Please design the piece that joins a 1/16 in tube (1.588 mm) to a 0.635 mm capillary sleeve, ends touching, no gap. Depths run from its 10-32 mouth.

- 10-32 side: thread 4.83 x 0.794 mm, 40° cone 4.05 mm wide at 5.0. The fitting's thread reaches 4.84 and its tip 7.97. The 1.65 mm tube bore must end 2 to 3.3 mm past that tip.
- Opposite side: a nut with a 3.51 x 0.794 mm thread from 22.35 (under its head) to 17.1. Its 32° nose is 1.1 mm wide at the tip, at 13.17, and needs about 0.23 mm of squeeze there, on the lip only.

Sleeves measure up to 0.66 mm. Pressure is 276 bar, with water, methanol or acetonitrile; autoclaved at 121 °C. No metal. One hand holds it against 450 N·mm. We need 10,000 a year, and our moulds form no thread under 4 mm.

PEEK stands the solvents and the autoclave. At 10,000 a year I mould the piece with its 10-32 thread and tap only the smaller port.

The 1.65 mm pocket ends at 11.0 mm, 3.0 mm past the fitting's tip. From its floor a 0.68 mm guide bore runs 2 mm to the small cone, so the sleeve comes right through to meet the tube. That cone is 50°, 18° blunter than the nose, so only the lip bears. It is 0.87 mm wide where the 1.1 mm tip stops.

The 10-32 thread runs to 5.5 mm, so the fitting can't bottom. The body ends at 21.1 mm, 1.25 mm short of the nut's head.

Round the pocket the outside is about 7.2 mm, which gives 31 MPa at 276 bar against a strength of about 100. The hand holds an 8.9 mm collar with 52 ribs. Ribs and barrel draft away from the collar's widest edge, where the mould parts.

CAD program (FreeCAD, mm):

```python
"""Body."""

from math import pi, radians, tan

import FreeCAD as App
import Part
from FreeCAD import Vector

RIBS, RIB_DRAFT = 52, 1.7
RIB_DEPTH = 0.45  # of the ribs' spacing
MOUTH = 0.15  # countersink round a port's thread
BODY_L = 21.1
BARREL_D, BARREL_ROUND = 7.2, 0.4
BARREL_DRAFT = 0.5
COLLAR_D, COLLAR_L = 8.9, 6.0
COLLAR_FRONT, COLLAR_BACK = 0.35, 0.2  # lengths of the collar's two bevels
TAPER_D, TAPER_END = 8.2, 9.2
POCKET_D, POCKET_DEPTH = 1.65, 11.0  # the two tube ends butt in the plane of the pocket's floor
LARGE_THREAD_D = 4.83
LARGE_SEAT_D, LARGE_SEAT_DEPTH, LARGE_SEAT_ANGLE = 4.05, 5.0, 40  # the standard's cone, from the thread's minor diameter
LARGE_THREAD_DEPTH = 5.5  # moulded in full form, and run on into the cone's mouth so that no fitting bottoms in it
SMALL_THREAD_D = 3.51  # at the full size of the 6-32 standard
SMALL_THREAD_DEPTH = 5.0  # to the tap's tip: 3.8 of full thread, and 1.5 pitches of lead
SMALL_TAP_DRILL, SMALL_HOLE_DEPTH = 2.7, 6.2  # a short funnel leads the sleeve from this hole into the seat
SMALL_SEAT_D, SMALL_SEAT_DEPTH, SMALL_SEAT_ANGLE = 2.2, 6.5, 50  # much wider than the nose, which bears at its lip only
SLEEVE_BORE = 0.68

ORIGIN, AXIS = Vector(0, 0, 0), Vector(0, 0, 1)


def cone_length(wide, narrow, included):
    return (wide - narrow) / 2 / tan(radians(included / 2))


def drafted(d, length, draft):
    return d - 2 * length * tan(radians(draft))


TAPER_START = COLLAR_L + COLLAR_BACK


def half_section(*outline):
    """The face to revolve, from corners given as (diameter, z)."""
    points = [Vector(d / 2, 0, z) for d, z in outline]
    return Part.Face(Part.makePolygon(points + points[:1]))


def socket(thread_d, depth):
    """Corners of a port's countersink and thread."""
    return [(0, 0), (thread_d + 2 * MOUTH, 0), (thread_d, MOUTH), (thread_d, depth)]


def seat(d, start, angle, bore, depth):
    """Corners of a port's cone and of the close bore behind it."""
    return [(d, start), (bore, start + cone_length(d, bore, angle)), (bore, depth), (0, depth)]


def grooves(d, widest_at, end, draft):
    """The square vees between the ribs of a grip that is d across at widest_at; they run from z = 0 to end."""
    depth = RIB_DEPTH * pi * d / RIBS
    run = Vector(end * tan(radians(draft)), 0, end)
    r = drafted(d, widest_at, draft) / 2
    square = Part.makePolygon([Vector(r + depth, 0, 0), Vector(r, depth, 0), Vector(r - depth, 0, 0),
                               Vector(r, -depth, 0), Vector(r + depth, 0, 0)])
    vee = Part.Face(square).extrude(run)
    return Part.makeCompound([vee.rotated(ORIGIN, AXIS, (i + 0.5) * 360 / RIBS) for i in range(RIBS)])


front_d = drafted(COLLAR_D, COLLAR_L - COLLAR_FRONT, RIB_DRAFT)
end_d = drafted(BARREL_D, BODY_L - TAPER_END, BARREL_DRAFT)
seat_d = drafted(LARGE_SEAT_D, LARGE_THREAD_DEPTH - LARGE_SEAT_DEPTH, LARGE_SEAT_ANGLE / 2)

# Collar, taper and barrel
body = half_section((0, 0), (BARREL_D, 0), (front_d, COLLAR_FRONT), (COLLAR_D, COLLAR_L),
                    (TAPER_D, TAPER_START), (BARREL_D, TAPER_END), (end_d, BODY_L), (0, BODY_L)).revolve(ORIGIN, AXIS, 360)
body.rotate(ORIGIN, AXIS, 90 / RIBS)  # the seam falls in a groove, so that it splits no rib
end_edges = [e for e in body.Edges if isinstance(e.Curve, Part.Circle) and abs(e.CenterOfMass.z - BODY_L) < 1e-4]
body = body.makeFillet(BARREL_ROUND, end_edges)
body = body.cut(grooves(COLLAR_D, COLLAR_L, TAPER_START, RIB_DRAFT))

# 10-32 coned port, ending in the tube's pocket
large_port = half_section(*socket(LARGE_THREAD_D, LARGE_THREAD_DEPTH),
                          *seat(seat_d, LARGE_THREAD_DEPTH, LARGE_SEAT_ANGLE, POCKET_D, POCKET_DEPTH))
body = body.cut(large_port.revolve(ORIGIN, AXIS, 360))

# 6-32 coned port, whose guide bore brings the sleeve right through to the pocket
small_port = half_section(*socket(SMALL_THREAD_D, SMALL_THREAD_DEPTH),
                          (SMALL_TAP_DRILL, SMALL_THREAD_DEPTH), (SMALL_TAP_DRILL, SMALL_HOLE_DEPTH),
                          *seat(SMALL_SEAT_D, SMALL_SEAT_DEPTH, SMALL_SEAT_ANGLE, SLEEVE_BORE, BODY_L - POCKET_DEPTH))
small_port = small_port.revolve(ORIGIN, AXIS, 360)
small_port.Placement = App.Placement(Vector(0, 0, BODY_L), App.Rotation(Vector(1, 0, 0), 180))
body = body.cut(small_port)

result = body
Part.show(result)
```
